Need: 6,000 friction discs a year for a motor's holding brake. The disc turns with the shaft and is clamped between two steel faces when power fails.

Datum: the fixed plate's face, on the shaft axis.

- Clamping force 900 N; at least 16 N m must be held.
- The fixed plate has a 50 mm bore, the moving armature a 36 mm bore; both are 98 mm outside.
- With the armature pulled back, the faces stand 6.2 mm apart. The disc must then have 0.2 mm in all, and may add ±0.02 mm error.
- Three posts of 8 mm stand on an 86 mm circle around it.
- It slides on a steel hub with a 30° involute spline: module 2, 22 teeth, 46 mm over the tips, 41.6 mm at the roots. The hub ends 5 mm from the datum, and enters from the plate's side.
- Up to 3,000 rpm when free; about 100 °C, dry.

The disc is friction material throughout: phenolic resin filled with fibre, with a friction of about 0.4 on steel. It is pressed hot, teeth included, so no steel carrier or bonding is needed.

The posts leave a 78 mm circle, so the disc is 76.5 mm across. The lining runs from 56 mm outward, at a mean radius of 33 mm. It holds 2 × 900 × 0.033 × 0.4 = 24 N m, and 16 N m down to a friction of 0.27. Pressure is 900 / 2,100 = 0.43 N/mm².

Inside the lining, both sides step back 0.5 mm, so only the linings touch. They are faced after pressing to 6 mm, since that thickness sets the running gap.

The teeth have 0.15 mm play on each flank and 0.25 mm at tip and root, so the disc floats. A 1 mm lead-in on the plate's side finds the hub. At 24 N m the teeth carry 24 / 0.022 / (22 × 8) = 6 N/mm².

CAD program (build123d, mm):

```python
"""Friction disc."""

import math
from build123d import *

DISC_D, DISC_T, LINING_ID, DISC_RELIEF, DISC_LEAD_IN = 76.5, 6, 56, 0.5, 1
HUB_MODULE = 2
HUB_TEETH = 22
FLANK_PLAY = 0.15
TIP_PLAY = 0.25


def polar(radius, angle):
    return radius * math.cos(math.radians(angle)), radius * math.sin(math.radians(angle))


def half_section(*points):
    """A closed outline of (radius, z) points, to be revolved about z; a third number rounds that corner."""
    with BuildSketch(Plane.XZ) as section:
        Polygon(*[p[:2] for p in points], align=None)
        for p in points:
            if len(p) == 3:
                fillet(section.vertices().sort_by_distance((p[0], p[1], 0))[0], p[2])
    return section.sketch


def spline_outline(play=0.0, clearance=0.0):
    """The hub's involute spline, 30 degrees; the friction disc's bore is the same with play on the flanks and clearance at tip and root."""
    pitch, alpha = HUB_MODULE * HUB_TEETH / 2, math.radians(30)
    base, root, tip = pitch * math.cos(alpha), HUB_ROOT_R + clearance, HUB_TIP_R + clearance
    involute = lambda a: math.tan(a) - a
    half = lambda r: math.degrees(math.pi / 2 / HUB_TEETH + play / pitch + involute(alpha) - involute(math.acos(base / r)))
    step = 360 / HUB_TEETH
    with BuildSketch() as teeth:
        with BuildLine():
            for a in (k * step for k in range(HUB_TEETH)):
                for side in (-1, 1):
                    ThreePointArc(*[polar(r, a + side * half(r)) for r in (root, pitch, tip)])
                ThreePointArc(*[polar(tip, a + side * half(tip)) for side in (-1, 0, 1)])
                ThreePointArc(polar(root, a + half(root)), polar(root, a + step / 2), polar(root, a + step - half(root)))
        make_face()
    return teeth.sketch


HUB_TIP_R, HUB_ROOT_R = HUB_MODULE * (HUB_TEETH / 2 + 0.5), HUB_MODULE * (HUB_TEETH / 2 - 0.6)
stock = 0

r, lining, web, bore = DISC_D / 2, LINING_ID / 2, DISC_T - DISC_RELIEF, HUB_ROOT_R + TIP_PLAY
lead_in = [(bore - 0.3, DISC_RELIEF + DISC_LEAD_IN + 0.3), (bore + DISC_LEAD_IN, DISC_RELIEF)]
with BuildPart() as disc:
    revolve(half_section(*lead_in, (lining - DISC_RELIEF, DISC_RELIEF), (lining + stock, -stock), (r - 0.15, -stock), (r, DISC_T / 2), (r - 0.15, DISC_T + stock),
                         (lining + stock, DISC_T + stock), (lining - DISC_RELIEF, web), (bore - 0.3, web)), Axis.Z)
    extrude(spline_outline(FLANK_PLAY, TIP_PLAY), amount=DISC_T, dir=(0, 0, 1), mode=Mode.SUBTRACT)

result = disc.part
```
